The fixed part of a small outrunner motor joins the wound stator and the shaft's bearings to a quadcopter's arm. Heights are in mm above the arm's face.

- The arm has four clearance holes for M2 on a 9 circle. The screws come from below and end at height 2.
- Two ball bearings, 2 x 4 x 2, carry the shaft. The lower one starts at 0 and the upper one ends at 13.2. Their outer races are 0.35 thick.
- The stator has a 5.04 bore and is 8 long, starting at 4.2. Its windings hang down to 3.1.
- A bell of 14.4 diameter spins from height 4 upward.
- The shaft pulls up with 3.5 N through the lower bearing's inner ring. Peak torque is 20 mN m.
- It meets dust, heat from the windings and frequent crashes.
- Number needed: 8,000 a year.

The stator bore and the bearings leave a thin tube between them: 5 mm outside and 3.99 mm at the upper bearing's seat, so about 0.5 mm of wall. The seats press the bearings by 0.01 mm, which stresses that wall to at most 70,000 × 0.01 / 4 = 175 MPa. I use 7075-T6, which yields near 500 MPa and leaves a reserve for crashes.

The piece is turned from bar in two chuckings, which must agree closely so that both seats share one axis, and the foot is then milled. Between the seats the bore is 3.4 mm. The 0.3 mm shoulders touch only the outer races, and the lower one takes the 3.5 N upward pull.

A 5.8 mm neck ends at 4.2 mm as a ledge for the stator and flares to 6.9 mm at its foot. The foot is 2 mm thick, which stays below the windings and gives the screws five turns of thread. Four lobes of 3.8 mm surround those threads, and blended corners join them to the core.

The model, in CadQuery:

```python
"""Motor base."""

import math

import cadquery as cq

M2 = 2
MOTOR_CIRCLE = 9
BASE_T, LOBE_D, RIB_D, RIB_AT, BASE_FILLET = 2, 3.8, 1.8, 4.1, 0.8
NECK_D, NECK_FOOT_D, NECK_FOOT_H = 5.8, 6.9, 0.7
TUBE_D, TUBE_TOP, TUBE_BORE = 5, 13.2, 3.4
BEARING_D = 4
BEARING_W = 2
BEARING_SEAT = BEARING_D - 0.01
STATOR_Z = 4.2
LEAD_IN = 0.15


def base_outline():
    """Four lobes and four ribs, joined by tangent fillets."""
    diagonal = cq.Vector(math.sqrt(0.5), math.sqrt(0.5), 0)
    lobe = diagonal * (MOTOR_CIRCLE / 2)
    rib = cq.Vector(RIB_AT, 0, 0)

    # fillet centre, one fillet radius away from both the lobe and the rib
    lobe_r = LOBE_D / 2 + BASE_FILLET
    rib_r = RIB_D / 2 + BASE_FILLET
    span = (rib - lobe).Length
    along = (rib - lobe).normalized()
    outward = cq.Vector(-along.y, along.x, 0)
    a = (span**2 + lobe_r**2 - rib_r**2) / (2 * span)
    center = lobe + along * a + outward * math.sqrt(lobe_r**2 - a**2)

    on_rib = rib + (center - rib) * (RIB_D / 2 / rib_r)
    on_lobe = lobe + (center - lobe) * (LOBE_D / 2 / lobe_r)
    fillet_mid = center - outward * BASE_FILLET
    lobe_tip = diagonal * (MOTOR_CIRCLE / 2 + LOBE_D / 2)

    # one quarter, as (point on arc, end of arc)
    quarter = [
        ((RIB_AT + RIB_D / 2, 0), (on_rib.x, on_rib.y)),
        ((fillet_mid.x, fillet_mid.y), (on_lobe.x, on_lobe.y)),
        ((lobe_tip.x, lobe_tip.y), (on_lobe.y, on_lobe.x)),
        ((fillet_mid.y, fillet_mid.x), (on_rib.y, on_rib.x)),
    ]
    outline = cq.Workplane("XY").moveTo(on_rib.x, -on_rib.y)
    for _ in range(4):
        for mid, end in quarter:
            outline = outline.threePointArc(mid, end)
        quarter = [((-m[1], m[0]), (-e[1], e[0])) for m, e in quarter]
    return outline.close()


star = base_outline()

# neck and tube
column = (
    cq.Workplane("XZ")
    .polyline([
        (0, 0),
        (NECK_FOOT_D / 2, 0),
        (NECK_FOOT_D / 2, BASE_T),
        (NECK_D / 2, BASE_T + NECK_FOOT_H),
        (NECK_D / 2, STATOR_Z),
        (TUBE_D / 2, STATOR_Z),
        (TUBE_D / 2, TUBE_TOP - LEAD_IN),
        (TUBE_D / 2 - LEAD_IN, TUBE_TOP),
        (0, TUBE_TOP),
    ])
    .close()
    .revolve(360, (0, 0), (0, 1))
)

# bore with a bearing seat and lead-in at each end
bore = (
    cq.Workplane("XZ")
    .polyline([
        (0, 0),
        (BEARING_SEAT / 2 + LEAD_IN, 0),
        (BEARING_SEAT / 2, LEAD_IN),
        (BEARING_SEAT / 2, BEARING_W),
        (TUBE_BORE / 2, BEARING_W),
        (TUBE_BORE / 2, TUBE_TOP - BEARING_W),
        (BEARING_SEAT / 2, TUBE_TOP - BEARING_W),
        (BEARING_SEAT / 2, TUBE_TOP - LEAD_IN),
        (BEARING_SEAT / 2 + LEAD_IN, TUBE_TOP),
        (0, TUBE_TOP),
    ])
    .close()
    .revolve(360, (0, 0), (0, 1))
)

screw_holes = (
    cq.Workplane("XY")
    .polarArray(MOTOR_CIRCLE / 2, 45, 360, 4)
    .circle(M2 / 2)
    .extrude(BASE_T)
)

result = star.extrude(BASE_T).union(column).cut(bore).cut(screw_holes)
```
